- Core of the 50 Hz transformer in a 3 kW inverter. It links a 27 V battery side to 230 V mains.
- Windings: 278 turns of one 2.8 mm wire for 230 V, and 33 turns of eleven such wires in parallel. With their insulation they add 26 mm inside the bore, 13 mm outside and 17 mm on each end face.
- Datum: the ring's axis. The wound ring must keep a 60 mm hole for its clamp.
- It must also pass between four screws with 10 mm washers on a 162 mm square, which leaves 219 mm across.
- The unit hangs on a wall and should weigh 21 kg at most, so the core's mass counts.
- Surroundings: indoors, up to 40 °C, with fan air round the winding.
- One per unit, 3,000 units a year.

The core is the heaviest piece of the unit, so it should carry as much flux per kilogram as it can. Grain-oriented steel does that along its rolling direction. A strip coiled into a ring keeps the flux in that direction all the way round, with no joint to cross. The 0.3 mm strip is coiled on a mandrel, tack welded and then annealed, which removes the strain of winding.

- **Section.** 32 × 75 = 2,400 mm² gives 230 / (4.44 × 50 × 278 × 0.0024) = 1.55 T, about 1.6 T allowing for gaps between the strips.
- **Bore.** 112 mm less 2 × 26 mm of winding leaves the 60 mm hole. The 278 + 33 × 11 = 641 wires need about 5,000 mm² when packed square; the space round that hole has 7,000.
- **Tall, not square.** The core is 176 mm across and 202 mm when wound. A square section of the same area, 49 × 49 mm, would come to 112 + 98 + 26 = 236 mm, and the screws allow 219.
- **Mass.** 1,086 cm³ × 7.65 g/cm³ = 8.3 kg.

The part in build123d (millimetres):

```python
"""Toroid core."""

from build123d import *

CORE = (56, 88, 75, 0)
ON_FLOOR = (Align.CENTER, Align.CENTER, Align.MIN)
outside = CORE
inside = None
holes = ()

with BuildPart() as layer:
    with BuildSketch(Plane.XZ):
        for size, mode in ((outside, Mode.ADD), (inside, Mode.SUBTRACT)):
            if size:
                r_in, r_out, height, corner = size
                with Locations(((r_in + r_out) / 2, 0)):
                    if corner:
                        RectangleRounded(r_out - r_in, height, corner, mode=mode)
                    else:
                        Rectangle(r_out - r_in, height, mode=mode)
    revolve(axis=Axis.Z)
    for d, points in holes:
        with Locations(*points):
            Cylinder(d / 2, outside[2], align=ON_FLOOR, mode=Mode.SUBTRACT)

result = layer.part
```
